- Turning half of an AGV wheel's steering bearing. 400 a year.
- Datum: underside and ring axis.
- 36 balls of 12 mm, with spacers between them, run on a 176 mm circle 15.5 mm up. They carry 9.81 kN of thrust and 770 N m of tilt together.
- The outer ring is one piece with a 179 mm bore, so the balls go in after the two rings are together. A plug 13.8 mm across and 25 long, held by a 5 mm pin, then closes their way in.
- Below: a spacer with a 126 mm spigot, 2 mm high. Eight M8 socket screws on a 145 mm circle pass down through both.
- Two rubber lips, 172 mm when relaxed, run on the outside 4.6 and 26.9 mm up.
- The vehicle's face lies 31 mm up and must stay clear.
- Cables need a 120 mm opening.
- Greased through an M6 nipple reached from the opening.

Thrust and tilt in one row of balls call for four-point contact, so the track is a gothic arch of 6.3 mm radius, touching each ball at 45°. It must be hard, while the ring round the screws stays tough: 42CrMo4, turned from tube, induction-hardened in the track only and ground there.

The ring is 29.5 mm high, 1.5 below the vehicle's face. Counterbores 8 mm deep hide the screw heads and leave 4.4 mm of wall to the track, which the hardening must not cross. The outside is 173 mm, so the lips are stretched by 1 mm and 3 mm stay free to the outer ring.

Balls enter from the bore through a radial 14 mm hole, midway between two screws where there is most metal. An upright reamed hole takes the plug's pin. The grease hole sits midway in the next gap between screws.

CAD program (build123d, mm):

```python
"""Inner ring."""

import math
from collections import namedtuple
from build123d import *

PITCH = {3: 0.5, 4: 0.7, 5: 0.8, 6: 1, 8: 1.25, 10: 1.5}  # ISO 261 coarse threads
CLEARANCE = {3: 3.4, 4: 4.5, 5: 5.5, 6: 6.6, 8: 9, 10: 11}  # ISO 273 medium holes
EDGE, LEAD_IN, MOUTH = 0.5, 1, 0.3  # chamfers: plain edges, seats, mouths of tapped and reamed holes
PIN_GRIP = 0.02  # the hole that keeps a dowel is reamed this much small
UNDERCUT, UNDERCUT_R, UNDERCUT_DEEP = None, 0.5, 0.2  # marks the foot of a ground shoulder, where the wheel runs out
REAM_STOCK, DRILL_POINT = 0.2, 140
DOWN = (0, 0, -1)
Holes = namedtuple("Holes", "kind d depth at along through pitch", defaults=(False, None))


def polar(radius, angle, *z):
    return (radius * math.cos(math.radians(angle)), radius * math.sin(math.radians(angle)), *z)


def circle_of(diameter, count, first, z):
    return [polar(diameter / 2, first + k * 360 / count, z) for k in range(count)]


def pitch_of(holes):
    return holes.pitch or PITCH[holes.d]


def first_drill(holes):
    """Diameter and full depth of the drill that opens a hole."""
    if holes.kind == "tap":
        return round(holes.d - pitch_of(holes) + 0.001, 1), holes.depth + 2 * pitch_of(holes)
    if holes.kind == "ream":
        return round(holes.d - REAM_STOCK, 1), holes.depth + 1
    return holes.d, holes.depth


def bores(*patterns):
    """What the drills, taps, reamers and counterbores of these patterns take away."""
    solids = []
    for h in patterns:
        r, (drill, deep) = h.d / 2, first_drill(h)
        mouth = [(r + MOUTH, 0), (r, -MOUTH)] if h.kind in ("tap", "ream") and h.d <= 12 else [(r, 0)]
        if h.kind == "sink":
            wall = [(r, 0), (0, -r)]
        elif h.through or h.kind == "flat":
            wall = [*mouth, (r, -h.depth), (0, -h.depth)]
        else:
            step = [(r, -h.depth)] if drill != h.d else []
            wall = [*mouth, *step, (drill / 2, -h.depth), (drill / 2, -deep), (0, -deep - drill / 2 / math.tan(math.radians(DRILL_POINT / 2)))]
        with BuildPart() as one:
            with BuildSketch(Plane.XZ):
                Polygon((0, 0), *dict.fromkeys(wall), align=None)
            revolve(axis=Axis.Z)
        solids += [one.part.solid().moved(Plane(origin=p, z_dir=-Vector(h.along)).location) for p in h.at]
    return solids


def corners(profile):
    """The (radius, z) points of a turned profile whose corners are (diameter, z), (diameter, z, chamfer) or (diameter, z, UNDERCUT)."""
    points, out = [Vector(p[0] / 2, p[1]) for p in profile], []
    for k, (p, given) in enumerate(zip(points, profile)):
        near = (points[k - 1], points[(k + 1) % len(points)])
        out += [p + (q - p).normalized() * given[2] for q in near] if any(given[2:]) else [p]
    return [(round(p.X, 4), round(p.Y, 4)) for p in out]


def undercuts(profile):
    """(diameter, z, way) of each undercut shoulder; way leads from the shoulder along its seat."""
    return [(p[0], p[1], math.copysign(1, before[1] + after[1] - 2 * p[1])) for before, p, after in zip(profile, profile[1:], profile[2:]) if p[2:] == (UNDERCUT,)]


def section(profile):
    with BuildSketch(Plane.XZ) as half:
        Polygon(*corners(profile), align=None)
        for d, z, way in undercuts(profile):
            with Locations((d / 2 - UNDERCUT_DEEP, z + way * UNDERCUT_R)):
                SlotOverall(4 * UNDERCUT_R, 2 * UNDERCUT_R, align=(Align.MIN, Align.CENTER), mode=Mode.SUBTRACT)
    return half.sketch


PLATE_Z, PLATE_T = 226, 16  # underside and thickness
PLATE_TOP = PLATE_Z + PLATE_T
RING_GAP = 7  # between plate and gear ring
RING_Z = PLATE_TOP + RING_GAP
TRACK_D = 176
TRACK_UP = 12.5
TRACK_R, TRACK_OFFSET = 6.3, 0.2  # gothic arch for four-point contact
TRACK_Z = RING_Z + TRACK_UP
BORE, INNER_D, INNER_PCD = 120, 173, 145
INNER_H, INNER_DROP, INNER_SINK = 29.5, 3, 8  # its top lies 1.5 under the vehicle's face; 4.4 of wall stay between track and counterbores
INNER_Z = RING_Z - INNER_DROP
INNER_TRACK = TRACK_Z - INNER_Z
SPACER_PILOT = 126
SPACER_SEAT = 2
PLUG_ANGLE, PLUG_PIN_R, PLUG_PIN, NIPPLE_ANGLE = 67.5, 74.5, 5, 112.5
PLUG_D = 14
INNER_RING = [(SPACER_PILOT, 0, EDGE), (INNER_D, 0, LEAD_IN), (INNER_D, INNER_H, EDGE), (BORE, INNER_H, LEAD_IN), (BORE, SPACER_SEAT + 0.5), (SPACER_PILOT, SPACER_SEAT + 0.5)]
INNER_HOLES = Holes("drill", CLEARANCE[8], INNER_H, circle_of(INNER_PCD, 8, 0, INNER_H), DOWN, True)
INNER_SINKS = Holes("flat", 14, INNER_SINK, INNER_HOLES.at, DOWN)
INNER_MOUTHS = Holes("sink", INNER_SINKS.d + 2 * MOUTH, 0, INNER_HOLES.at, DOWN)
INNER_PIN_HOLE = Holes("ream", PLUG_PIN - PIN_GRIP, INNER_H, [polar(PLUG_PIN_R, PLUG_ANGLE, INNER_H)], DOWN, True)
LOADING_HOLE = Holes("ream", PLUG_D, 29, [polar(INNER_D / 2, PLUG_ANGLE, INNER_TRACK)], polar(-1, PLUG_ANGLE, 0), True)
GREASE_WAY = Holes("drill", 3, 28, [polar(BORE / 2 - 0.5, NIPPLE_ANGLE, INNER_TRACK)], polar(1, NIPPLE_ANGLE, 0), True)
NIPPLE_THREAD = Holes("tap", 6, 8.5, GREASE_WAY.at, GREASE_WAY.along)


def track(z, side):
    """Section of a gothic-arch ball track: side is 1 in the outer ring and -1 in the inner."""
    with BuildSketch(Plane.XZ) as arch:
        with Locations((TRACK_D / 2 - side * TRACK_OFFSET, z - TRACK_OFFSET)):
            Circle(TRACK_R)
        with Locations((TRACK_D / 2 - side * TRACK_OFFSET, z + TRACK_OFFSET)):
            Circle(TRACK_R, mode=Mode.INTERSECT)
    return arch.sketch


with BuildPart() as ring:
    revolve(section(INNER_RING), axis=Axis.Z)
    revolve(track(INNER_TRACK, -1), axis=Axis.Z, mode=Mode.SUBTRACT)
    for pattern in (INNER_HOLES, INNER_SINKS, INNER_MOUTHS, LOADING_HOLE, INNER_PIN_HOLE, GREASE_WAY, NIPPLE_THREAD):
        add(bores(pattern), mode=Mode.SUBTRACT)

result = ring.part
```
